Track beams for a travelling robot lie on steel floor plates and must be pushed into line, then held down. This part does both jobs' groundwork beside the beam's foot. Take the plate's top as z = 0, the foot's edge as x = 0 and the plate's middle as y = 0. The plate reaches 45 mm out from the foot and is 140 mm long. A clamp 45 mm wide, centred on y = 20, rests its heel 17 mm above the plate, 27 to 36 mm from the foot; its M12 screw stands 19 mm from the foot. An M10 × 40 screw must push on the foot's 13 mm high edge, clear of the clamp, and shift a beam of about 110 kg. The same part serves left and right beams, indoors. 240 are needed a year.

The part needs a seat 17 mm high, an M12 thread and an M10 thread at right angles to it. All of these lie on one constant profile, so I mill that profile from S235, which also welds well to the floor plate.

The block is 34 mm thick. Set 2 mm off the foot, it leaves 9 mm of plate outside for a weld, and the M10 × 40 screw's head stays 4 mm clear when its tip touches the foot. That head turns only 1 mm above the plate, and a weld under it would stop the screw. So the outer weld must leave out the boss's 28 mm; it runs along the rest of that side and both ends. The M12 thread has the full 17 mm of height.

The M10 hole is 10 mm up, within the foot's edge, and 50 mm along from the clamp screw, so a spanner passes the clamp. A round boss of 14 mm radius leaves 9 mm of steel beside and above it, and a 9 mm radius blends it into the seat. The thread runs right through, so the screw can enter from either side and one block suits both beams.

The part in build123d (millimetres):

```python
"""Clamp block. The seat of the clamp's heel, and the round boss whose jack screw pushes the beam into line.

The origin lies on the plate's top, on the clamp screw's axis: x = 19, y = 20 from the brief's datum.
"""

from build123d import *

UP = (0, 0, 1)
RIGHT = (1, 0, 0)
HEEL_L = 34
HEEL_W = 48
HEEL_H = 17
JACK_Y = -50
JACK_Z = 10
JACK_R = 14
JACK_BLEND = 9
JACK_SCREW = (10, 40)


def facing(points, way):
    """A place at each point, with its z along way."""
    return [Plane(origin=point, z_dir=way).location for point in points]


def drill(points, way, d, depth):
    """Holes into a face that looks along way."""
    with Locations(*facing(points, way)):
        Cylinder(d / 2, depth, align=(Align.CENTER, Align.CENTER, Align.MAX), mode=Mode.SUBTRACT)


def corner_at(shape, point):
    return shape.vertices().sort_by_distance(point)[0]


with BuildPart() as block:
    with BuildSketch(Plane.YZ) as side:
        with Locations((JACK_Y, JACK_Z)):
            Circle(JACK_R)
            Rectangle(2 * JACK_R, JACK_R, align=(Align.CENTER, Align.MIN), mode=Mode.INTERSECT)
        with Locations((JACK_Y, 0)):
            Rectangle(2 * JACK_R, JACK_Z, align=(Align.CENTER, Align.MIN))
            Rectangle(HEEL_W / 2 - JACK_Y, HEEL_H, align=Align.MIN)
        fillet(corner_at(side, (JACK_Y + JACK_R, HEEL_H)), JACK_BLEND)
    extrude(amount=HEEL_L / 2, both=True)
    drill([(0, 0, HEEL_H)], UP, 12, HEEL_H)
    drill([(HEEL_L / 2, JACK_Y, JACK_Z)], RIGHT, JACK_SCREW[0], HEEL_L)

result = block.part
```
